- End wall of a floor-standing operator's console, one at each end. It ties the folded front and back skins together and closes the case.
- Both skins are 2 mm sheet. Their middle lines, as depth and height in mm from the foot of the back:
  - back: (0, 0), (0, 1000), (−400, 1484), (−443, 1389.4), just short of the front skin's end
  - front: (−390, 0), (−390, 514), (−125, 610), (−125, 970), (−445, 1385)
- The skins end square against this part's inner face. Below is a flat floor plate at height 0.
- It stiffens the case around a 6.5 kg screen in the upper slope.
- People brush past it. Indoors, dusty.
- 120 a year.

One flat plate can hold both folded skins to their shape, so the wall is also the assembly gauge.

Laser-cut from 2 mm DC01, it follows the skins' outline but stands about 3 mm outside them all round. That ledge gives the welder a corner to lay a fillet in, and it hides small errors in the folds. Flush edges would need an edge weld and grinding.

The lower edge is straight and sits on the floor plate, where it is welded too. The outer corners at the top and at the front and back knees are rounded to 6 mm, since people brush past them. Having no folds or holes, the same blank serves left and right. It is powder-coated with the console.

The part in build123d (millimetres):

```python
"""Console side."""

from functools import cache
from build123d import *

console_t = 2
ADD = Mode.ADD
XY = Plane.XY
YZ = Plane.YZ


def prism(points, z0, z1, plane=XY, mode=ADD, r=0):
    """An outline, extruded; r rounds all its corners, a third number in a point that corner."""
    with BuildSketch(plane.offset(z0)) as s:
        Polygon(*[p[:2] for p in points], align=None)
        for p in points:
            if len(p) > 2 or r:
                fillet(s.vertices().sort_by_distance((*p[:2], 0))[0], p[2] if len(p) > 2 else r)
    extrude(s.sketch, z1 - z0, dir=plane.z_dir, mode=mode)


@cache
def make_console_side():
    with BuildPart() as p:
        grown = [(4, 0), (4, 1002, 6), (-401, 1491, 6), (-450, 1384, 6), (-129, 968), (-129, 613), (-394, 517, 6), (-394, 0)]
        prism(grown, -console_t / 2, console_t / 2, YZ)
    return p.part


result = make_console_side()
```
